This block distributes the oil that drives the injection plunger of a zinc die casting cell. It hangs in front of a cantilevered steel arm with four 11 mm holes, 200 mm apart across and 130 mm in height.

From the lower left hole, an upright accumulator (G3/4) has its axis 28 mm to the right and 80 mm in front of the arm. Two solenoid valves, ISO 4401 size 05 and 70 mm high, go on the left end. The lower one dumps the accumulator from P to T. The upper one feeds the cylinder's rod side from A.

On top, provide G3/4 for the servo valve's hose and, near the right end, G3/4 for the rod side. Supply and return are G1/2, from below. Add a G1/4 test port for the accumulator's pressure.

Pressure is 73 bar. A shot draws 460 L/min through the servo hose: a 50.8 mm piston at 3.8 m/s. Build rate: 20 a year.

The shot's flow sets the main drilling. An 18 mm gallery runs lengthwise and joins accumulator, supply and servo port. At 460 L/min the oil reaches 7,670 cm³/s / 2.54 cm² = 30 m/s, for the moment of a shot. In a 10 mm drilling like the valves' it would be 98 m/s. A plug closes the gallery's open end.

The two valve faces are 84 mm apart, which leaves 14 mm between the valves. From the upper one, a 10 mm hole is gun-drilled 250 mm deep to reach the rod-side port near the other end. It passes the accumulator's 22 mm bore with 4.3 mm of metal between them. At 73 bar that wall sees about 7.3 x 11 / 4.3 = 19 N/mm², which 6061-T6 carries easily.

The block measures 280 x 140 x 180 mm. In aluminium it weighs about 19 kg before drilling; steel would hang 55 kg on the arm. It is sawn from bar, faced at the ends, drilled and anodised. Four M10 threads in its back meet the arm's holes.

CAD program (FreeCAD, mm):

```python
"""Injection manifold. The origin is the middle of its underside; the arm's lower left hole lies at x -100, y 70, z 25."""

import FreeCAD as App
import Part
from FreeCAD import Vector

RIGHT = Vector(1, 0, 0)
LEFT = Vector(-1, 0, 0)
FRONT = Vector(0, -1, 0)
BACK = Vector(0, 1, 0)
UP = Vector(0, 0, 1)
DOWN = Vector(0, 0, -1)
G14 = 13.16
G12 = 20.96
G34 = 26.44


def both(value):
    return (-value, value)


def drill(d, point, way, depth):
    return Part.makeCylinder(d / 2, depth, point, way)


NG10_BOLTS = (both(27), both(23))  # ISO 4401 size 05
NG10_PORTS = {"P": (0, 16.7), "A": (-10.3, 1.6), "T": (-23.8, -9.5)}
SHOT_BLOCK_LENGTH, SHOT_BLOCK_HEIGHT, SHOT_BLOCK_SCREWS = 280, 180, (both(100), (25, 155))
SHOT_STATION_ZS = (48, 132)  # the lower valve joins P to T while it has no current, and so dumps the accumulator; the upper one lifts the plunger
SHOT_STATIONS = [Vector(-SHOT_BLOCK_LENGTH / 2, 0, z) for z in SHOT_STATION_ZS]
STRAP_OFFSET = 80
SHOT_GALLERY_Y = 70 - STRAP_OFFSET
SHOT_PORTS = [Vector(45, SHOT_GALLERY_Y, SHOT_BLOCK_HEIGHT), Vector(110, -NG10_PORTS["A"][0], SHOT_BLOCK_HEIGHT)]  # to the servo valve, to the cylinder's rod side
SHOT_RETURNS = [Vector(45, SHOT_GALLERY_Y, 0), Vector(-100, 26, 0)]  # from and to the power unit
SHOT_GALLERY = Vector(SHOT_BLOCK_LENGTH / 2, SHOT_GALLERY_Y, 95)
SHOT_TEST_PORT = Vector(-110, -70, SHOT_STATION_ZS[0] + NG10_PORTS["P"][1])
SHOT_ACCUMULATOR = Vector(-72, SHOT_GALLERY_Y, SHOT_BLOCK_HEIGHT)


def valve_station(place, depths):
    """ISO 4401 size 05 face on the block's left end; depths: how far each port is drilled."""
    holes = [drill(6, place + Vector(0, -x, y), RIGHT, 21) for x in NG10_BOLTS[0] for y in NG10_BOLTS[1]]
    for name, depth in depths.items():
        x, y = NG10_PORTS[name]
        holes.append(drill(10, place + Vector(0, -x, y), RIGHT, depth))
    return holes


def port_drilling(mouth, way, thread, d, depth):
    """An ISO 1179 port and the drilling behind it."""
    return [
        drill(d, mouth, way, depth),
        drill(thread, mouth, way, {G14: 16, G12: 20, G34: 22}[thread]),
    ]


def make_injection_manifold():
    block = Part.makeBox(SHOT_BLOCK_LENGTH, 140, SHOT_BLOCK_HEIGHT, Vector(-SHOT_BLOCK_LENGTH / 2, -70, 0))
    holes = valve_station(SHOT_STATIONS[0], {"P": 82, "T": 40})
    holes += valve_station(SHOT_STATIONS[1], {"P": 82, "T": 40, "A": 250})
    holes += port_drilling(SHOT_ACCUMULATOR, DOWN, G34, 22, 125)
    holes += port_drilling(SHOT_GALLERY, LEFT, G12, 18, 212)
    holes += port_drilling(SHOT_RETURNS[0], UP, G12, 16, 95)
    holes += port_drilling(SHOT_PORTS[0], DOWN, G34, 20, 85)
    holes += port_drilling(SHOT_PORTS[1], DOWN, G34, 18, 52)
    holes += port_drilling(SHOT_RETURNS[1], UP, G12, 16, 128)  # 4.5 of wall to the drilling for A
    holes += port_drilling(SHOT_TEST_PORT, BACK, G14, 6, 70)
    holes += [drill(10, Vector(x, 70, z), FRONT, 22) for x in SHOT_BLOCK_SCREWS[0] for z in SHOT_BLOCK_SCREWS[1]]
    for hole in holes:
        block = block.cut(hole)
    return block.removeSplitter()


result = make_injection_manifold()
Part.show(result)
```
